Four arms of a quadcopter meet at the centre of its body, and this piece holds their roots up against the floor plate. From the centre, the arms run out at 48° either side of the body's long axis, fore and aft. Each is 14 mm wide near the root, narrows to 11 mm by about 33 mm out, and has M3 screw holes at 12 and 37 mm, with a slot 6.5 mm wide between them from 17 to 31 mm; the floor plate above ends 42 mm out along each arm. A knock can lift an arm with 40 N at 145 mm. A 2 mm hex key must reach four screws above the arms, at the corners of a 30.5 mm square round the centre. The ground is 5 mm below the arms' undersides, and the M3 heads under this piece are 1.65 mm high. Yearly need: 300.

When a tip is knocked upward, the arm pries about the floor plate's edge at 42 mm and pulls on its inner screw with 40 × (145 − 42) / (42 − 12) = 137 N. One plate under all four roots ties those screws together.

I mill it from 2 mm aluminium 7075-T6. With the screw heads it takes up 3.65 mm of the 5 mm, so the heads stay 1.35 mm off the ground.

The shape is an X with lugs 11 mm wide that end 42 mm from the centre, level with the floor plate, so the arm is gripped over the same length above and below. Between the lugs the edge is cut back in rounded crotches to save weight.

Each lug has a slot 5.5 mm wide from 17 to 31 mm out. The screws above lie about 21.5 mm out and 1.1 mm off the arm's axis, so a 2 mm key passes.

The part in CadQuery (millimetres):

```python
"""Clamp plate."""

import math
import cadquery as cq

ARM_ANGLE = 48  # from the body's axis
CLAMP_T = 2
CORNERS = [(-1, -1), (-1, 1), (1, 1), (1, -1)]  # front left, front right, rear right, rear left
M3_CLEAR = 3.2
ARM_HALF = 5.5
ARM_SCREWS = (12, 37)  # from the centre
ARM_WINDOW = (17, 31)  # from and to; through arm and clamp plate a key reaches the screws above the arms
CLAMP_WINDOW_W = 5.5
EAR_END = 42
CLAMP_CROTCH = (13, 15)  # between the arms, on x and on y


def on_arm(along, across, sx=1, sy=1):
    """A place on an arm; across counts toward the body's flank."""
    c, s = math.cos(math.radians(ARM_ANGLE)), math.sin(math.radians(ARM_ANGLE))
    return sx * (along * c - across * s), sy * (along * s + across * c)


def both_sides(half):
    """The corners of one side, followed by their mirror image."""
    return [*half, *[(x, -y) for x, y in reversed(half) if y]]


ARM_SCREW_PLACES = [on_arm(along, 0, *corner) for corner in CORNERS for along in ARM_SCREWS]


def ear(sx):
    """Corners round the lug that lies under an arm's root, from the body's end toward its middle."""
    corners = [(33, -ARM_HALF), (EAR_END, -ARM_HALF), (EAR_END, ARM_HALF), (32, ARM_HALF)]
    return [on_arm(along, across, sx) for along, across in corners]


def from_centre(edge):
    """Distance of an upright edge from the plate's axis."""
    return math.hypot(edge.Center().x, edge.Center().y)


x, y = CLAMP_CROTCH
plate = (
    cq.Workplane("XY")
    .polyline(both_sides([(-x, 0), *ear(-1), (0, y), *ear(1)[::-1], (x, 0)]))
    .close()
    .extrude(CLAMP_T)
)

# ear ends, then ear roots and crotches
plate = plate.edges("|Z").filter(lambda e: from_centre(e) > EAR_END).fillet(4.5)
plate = plate.edges("|Z").filter(lambda e: from_centre(e) < 35).fillet(8)

start, end = ARM_WINDOW
for sx, sy in CORNERS:
    plate = (
        plate.faces(">Z")
        .workplane(origin=(0, 0, 0))
        .pushPoints([on_arm((start + end) / 2, 0, sx, sy)])
        .slot2D(end - start, CLAMP_WINDOW_W, sx * sy * ARM_ANGLE)
        .cutThruAll()
    )

plate = plate.faces(">Z").workplane(origin=(0, 0, 0)).pushPoints(ARM_SCREW_PLACES).hole(M3_CLEAR)

result = plate
```
